- Holds a service door shut: a quarter turn swings it behind a frame tube.
- Datum: the lock spindle's axis. The spindle ends in an 8 mm square, 3 mm long, beyond a 12 mm round shoulder, with an M5 thread in its end.
- The tube's nearest side is 29 mm from the axis, with a 5 mm corner radius. Its back face is level with the shoulder.
- Turned by 90°, the part must clear the tube.
- The door's seal pulls it against the tube with about 500 N.
- Outdoor cabinet, damp, opened a few times a month.
- 160 a year.

This is a flat lever on a square. I cut it by laser from 3 mm stainless 304, which needs no coating to wear off where it rubs on the tube. The 3 mm equals the square's length, so a washer and screw keep it on the shoulder, but clamp it only if the plate is no thinner than the square is long. A thin plate leaves it a play of a tenth or two, which does no harm here.

It is 20 mm wide and reaches 45 mm from the axis, which puts 16 mm of it behind the tube, 11 of them on the flat. The other end stops at 10 mm. Turned away, its half width of 10 mm clears the tube by 19. The hole is 8.2 mm square, and the corners have a 6 mm radius.

The weak section is beside the hole: 11.8 mm of width. Contact starts 34 mm out, so 500 N × 30 mm over 17.7 mm³ gives 850 MPa against a yield of about 205. That is a shortfall: this cam holds about 120 N. It needs plate of about 7 mm and a longer square, or a seal a fifth as stiff.

CAD program (build123d, mm):

```python
"""Lock cam."""

from build123d import *

CAM_T = 3
CUT = Mode.SUBTRACT


def both(half):
    return -half, half


def outline(points, r=0):
    face = Face(Wire.make_polygon([(x, y, 0) for x, y in points]))
    return face.fillet_2d(r, face.vertices()) if r else face


def pad(points, z, r=0, on=Plane.XY, mode=Mode.ADD):
    """Extrudes an outline, with corners of radius r, between two heights over a plane."""
    extrude(on.offset(min(z)) * outline(points, r), amount=abs(z[1] - z[0]), dir=on.z_dir, mode=mode)


def slab(x, y, z, r=0, on=Plane.XY, mode=Mode.ADD):
    pad([(x[0], y[0]), (x[1], y[0]), (x[1], y[1]), (x[0], y[1])], z, r, on, mode)


with BuildPart() as p:
    slab(both(10), (-45, 10), (-CAM_T, 0), 6)
    slab(both(4.1), both(4.1), (-CAM_T, 0), mode=CUT)

result = p.part
```
